Please design the front of a connector box on an outdoor sensor: IP65, -30 to +55 °C, 25 a year. Datum is the centre of the lid's inside face.

The box is 112 mm square with 6 mm corners and 3 mm walls. It has M4 threads at (±48, ±48) and one more at (0, 49) for an earth lead, which must be reachable from outside with the lid closed. A soft gasket on its rim is 1.5 mm thick and should end up 1 mm thick, however hard the screws are pulled.

The lid carries the only cable inlet. This has a 52 mm threaded body with a flat 25 mm from its centre, a 64 mm flange inside with a 55 × 2 O-ring, and a 72 mm nut outside. The user turns a heavy plug on it by hand.

The lid has to stay flat under a connector that people twist, so it is milled from 6061-T6 plate and is 7 mm thick. The hole is 52.3 mm with a matching flat, which stops the inlet from turning. Inside, the metal stays full thickness out to 34 mm radius, so the flange and its O-ring lie on a solid ring.

Beyond that ring two curved pockets, 4.5 mm deep, take out weight and leave a 2.5 mm skin. They end inside the gasket's line.

Round each of the five threads a 7 mm land stands 1 mm proud. The lands meet the box metal to metal and set the gasket's squeeze, whatever the torque.

Four corner screws are sunk 5 mm, so their heads lie below the face. The earth screw has no counterbore and stays within reach.

The part in FreeCAD (millimetres):

```python
"""Box lid."""

import math
import FreeCAD as App
import Part
from FreeCAD import Vector

GASKET_GAP = 1
LAND_D = {4: 7, 6: 9.5}  # these seats round the screws of a milled cover
CLEARANCE = {2.5: 2.9, 3: 3.4, 4: 4.5, 5: 5.5, 6: 6.6, 8: 9, 10: 11, 16: 17.5}
CAP_HEAD = {2.5: 4.5, 3: 5.5, 4: 7, 5: 8.5, 6: 10, 8: 13, 10: 16, 16: 24}


def polar(radius, angle):
    return Vector(radius * math.cos(math.radians(angle)), radius * math.sin(math.radians(angle)), 0)


def four(u, v, centre=(0, 0)):
    """The corners of a rectangle of these half sizes."""
    return [(centre[0] + a * u, centre[1] + b * v) for a, b in ((1, 1), (-1, 1), (-1, -1), (1, -1))]


BOX_W = 112
BOX_R = 6
BOX_LID_T = 7
BOX_WALL = 3
BOX_LID_SCREWS, EARTH_SCREW = four(48, 48), [(0, 49)]
CONNECTOR_D = 52
CONNECTOR_FLAT = 25  # keeps the receptacle from turning in the lid
SKIN = 2.5


def cleared(places, d, depth, head_depth=0):
    """A clearance hole, counterbored for a socket head if that has a depth."""
    cutters = []
    for x, y in places:
        cutters.append(Part.makeCylinder(CLEARANCE[d] / 2, depth, Vector(x, y, BOX_LID_T - depth)))
        if head_depth:
            cutters.append(Part.makeCylinder((CAP_HEAD[d] + 1) / 2, head_depth, Vector(x, y, BOX_LID_T - head_depth)))
    return cutters


def sector(inner, outer, a, b, radius):
    """A pocket between two radii, from one angle to another, with rounded corners."""

    def corner(r, centre_r, angle, side):
        """The ends of a corner's arc, on the straight side and on the round one, and its middle."""
        turn = side * math.degrees(math.asin(radius / centre_r))
        centre = polar(centre_r, angle + turn)
        on_line = polar(math.sqrt(centre_r ** 2 - radius ** 2), angle)
        on_arc = polar(r, angle + turn)
        middle = centre + ((on_line - centre) + (on_arc - centre)).normalize() * radius
        return on_line, middle, on_arc

    inner_a = corner(inner, inner + radius, a, 1)
    outer_a = corner(outer, outer - radius, a, 1)
    outer_b = corner(outer, outer - radius, b, -1)
    inner_b = corner(inner, inner + radius, b, -1)
    edges = [
        Part.Arc(inner_a[2], inner_a[1], inner_a[0]).toShape(),
        Part.LineSegment(inner_a[0], outer_a[0]).toShape(),
        Part.Arc(outer_a[0], outer_a[1], outer_a[2]).toShape(),
        Part.Arc(outer_a[2], polar(outer, (a + b) / 2), outer_b[2]).toShape(),
        Part.Arc(outer_b[2], outer_b[1], outer_b[0]).toShape(),
        Part.LineSegment(outer_b[0], inner_b[0]).toShape(),
        Part.Arc(inner_b[0], inner_b[1], inner_b[2]).toShape(),
        Part.Arc(inner_b[2], polar(inner, (a + b) / 2), inner_a[2]).toShape(),
    ]
    return Part.Face(Part.Wire(edges))


def box_lid_pockets():
    """On its inside, between the connector's flange and the gasket."""
    return [sector(34, BOX_W / 2 - BOX_WALL - 1, a, b, 6.5) for a, b in [(-75, 75), (105, 255)]]


lid = Part.makeBox(BOX_W, BOX_W, BOX_LID_T, Vector(-BOX_W / 2, -BOX_W / 2, 0))
lid = lid.makeFillet(BOX_R, [e for e in lid.Edges if abs(e.CenterOfMass.z - BOX_LID_T / 2) < 1e-6])

# for an M52 jam-nut receptacle
d_hole = Part.makeCylinder(CONNECTOR_D / 2 + 0.15, BOX_LID_T)
d_hole = d_hole.cut(Part.makeBox(40, 40, BOX_LID_T, Vector(-20, CONNECTOR_FLAT + 0.15, 0)))
lid = lid.cut(d_hole)

for pocket in box_lid_pockets():
    lid = lid.cut(pocket.extrude(Vector(0, 0, BOX_LID_T - SKIN)))

lands = [Part.makeCylinder(LAND_D[4] / 2, GASKET_GAP, Vector(x, y, -GASKET_GAP)) for x, y in BOX_LID_SCREWS + EARTH_SCREW]
lid = lid.multiFuse(lands).removeSplitter()

holes = cleared(BOX_LID_SCREWS, 4, BOX_LID_T + GASKET_GAP, head_depth=5)
holes += cleared(EARTH_SCREW, 4, BOX_LID_T + GASKET_GAP)
for hole in holes:
    lid = lid.cut(hole)

result = lid.removeSplitter()
Part.show(result)
```
